Eight of these coils, in series, magnetise the fixed field of a brushless alternator's exciter; at 200 machines a year that makes 1,600. Each sits on a laminated pole 40 mm wide and 60 mm long along the shaft. Measured from the shaft's axis, the pole is free from 120 mm, where a shoe 62 mm wide begins, to 150 mm, where it joins the round bore of the yoke; the next pole stands 45° away. Each coil must give 900 ampere-turns at 3 A, and 3.5 A on standby. The regulator can supply 90 V and 4 A, and the coils may reach 150 °C.

900 ampere-turns at 3 A means 300 turns. Enamelled copper wire of 0.95 mm takes about 318 mm² when packed square, so the winding is 15 mm thick and 24 mm high, 360 mm².

The height comes from the round yoke. At the coil's flank, 35 mm off centre, the bore is only 145.9 mm from the axis, so the coil runs from 120 to 144 mm.

A mean turn of 0.25 m makes 76 m of wire and 1.84 Ω cold. Eight coils at 150 °C come to about 22 Ω, or 78 V at 3.5 A, within the regulator's 90 V.

The shoe is wider than the pole, so a finished coil can't slip on. It is wound in place and impregnated, which bonds it to the pole. The window is 40 × 64 mm, with 2 mm free at each end of the pole for the wire to turn, and the outer corners follow at 17 mm radius.

The part in build123d (millimetres):

```python
"""Exciter coil."""

from build123d import *

ADD, CUT = Mode.ADD, Mode.SUBTRACT


def block(x0, x1, y0, y1, z0, z1, mode=ADD, r=0, along=Axis.Z):
    """A box between its limits; r rounds the edges that run along one axis."""
    box = Solid.make_box(abs(x1 - x0), abs(y1 - y0), abs(z1 - z0), Plane((min(x0, x1), min(y0, y1), min(z0, z1))))
    add(box.fillet(r, box.edges().filter_by(along)) if r else box, mode=mode)


EXCITER_BUILD = 15
EXCITER_BEND = 2
EXCITER_Z = (-1130, -1070)
EXCITER_POLE_W = 40
EXCITER_COIL_R = (120, 144)
radii = EXCITER_COIL_R
width = EXCITER_POLE_W
span = EXCITER_Z
build = EXCITER_BUILD
bend = EXCITER_BEND

with BuildPart() as p:
    block(*radii, -width / 2 - build, width / 2 + build, span[0] - bend - build, span[1] + bend + build, r=bend + build, along=Axis.X)
    block(*radii, -width / 2, width / 2, span[0] - bend, span[1] + bend, CUT, bend, Axis.X)

result = p.part
```
